Eleven joints in the lifting linkage of a rack-carrying robot need the same removable pin.

Each joint is a fork of two steel cheeks, 10 mm thick and 42.5 mm over their outer faces, with 20 mm reamed bores. Between them is a bar with a dry plain bush, 20 mm in bore and 16.5 mm long. The bar rocks through up to 60° at each lift.

The worst joint carries 8.5 kN. A side plate stands 8.7 mm from one outer face of some forks, so the pin goes in before that plate or from the open side. At the other face there is room for hand tools, except where two forks stand in line with only 12.5 mm between them; their pins go in from the outer sides.

The pin must not wander out under vibration, and a technician has to be able to take it out on site. There is no grease and plenty of dust. We need 3,300 a year.

Supported on both sides, the pin bends little. With 8.5 kN on the bush and the cheeks' middles 32.5 mm apart, the moment is 8,500 × (32.5/4 − 16.5/8) = 52 N m. On a 20 mm pin that is about 66 MPa.

The dry bush needs a hard, smooth surface, so I turn the pin from 42CrMo4, harden it by induction and grind it to 19.96 mm. That slips through the 20 mm bores.

A 27 mm head, 4 mm thick, holds one end and fits the 8.7 mm beside the side plate. Where the plate covers the head, the pin can back out only 4.7 mm, so a technician has to take the plate off before drawing the pin. At the other end a standard circlip sits in a groove 43 mm from the head, which leaves 0.5 mm of end play on the fork. It comes off with pliers and needs no thread. The pin runs on to 47 mm, so 2.7 mm of steel backs the groove, and its tip is chamfered to enter the bores. Between the two forks in line, each circlip has only 12.5 − 1.8 − 4.5 = 6.2 mm in front of it up to the other pin's tip. The pliers for these two need tips bent at a right angle and no more than 6 mm deep. They cannot lift the first clip off, because the two pins' tips are only 12.5 − 2 × 4.5 = 3.5 mm apart, and the 1.2 mm clip leaves 2.3 mm of that. So they hold the clip open where it sits while the pin is drawn out through it by the head, and the pin goes back in the same way.

The part in build123d (millimetres):

```python
"""Clevis pin."""

from build123d import *

GROUND_T = 19
PIN_D = 20
PIN_PLAY = 0.04
BUSH_WALL = 1.5
CLIP_GROOVE = 19
CLIP_SLOT = 1.3
PIN_HEAD = 27
PIN_HEAD_T = 4
PIN_TAIL = 4.5
END_PLAY = 0.5
LEAD_IN = 0.8
JOURNAL = PIN_D - PIN_PLAY
ARM_T = 10
FORK_PLAY = 2  # each fork is welded to a set width over its outer faces, and this takes up the cheeks' rolled thickness
CLEVIS_GAP = GROUND_T + BUSH_WALL + FORK_PLAY
CLEVIS_W = CLEVIS_GAP + 2 * ARM_T
ON = (Align.CENTER, Align.CENTER, Align.MIN)


def rounds(*steps, mode=Mode.ADD):
    """Cylinders about z in the part being built: diameter, from, to."""
    for d, low, high in steps:
        with Locations((0, 0, low)):
            Cylinder(d / 2, high - low, align=ON, mode=mode)


def clip_groove(z):
    """For a DIN 471 circlip that lies from z upward."""
    rounds((PIN_D + 1, z, z + CLIP_SLOT), mode=Mode.SUBTRACT)
    rounds((CLIP_GROOVE, z, z + CLIP_SLOT))


with BuildPart() as pin:
    rounds((PIN_HEAD, -PIN_HEAD_T, 0), (JOURNAL, 0, CLEVIS_W + PIN_TAIL))
    chamfer(pin.edges().sort_by(Axis.Z)[-1], LEAD_IN)
    clip_groove(CLEVIS_W + END_PLAY)

result = pin.part
```
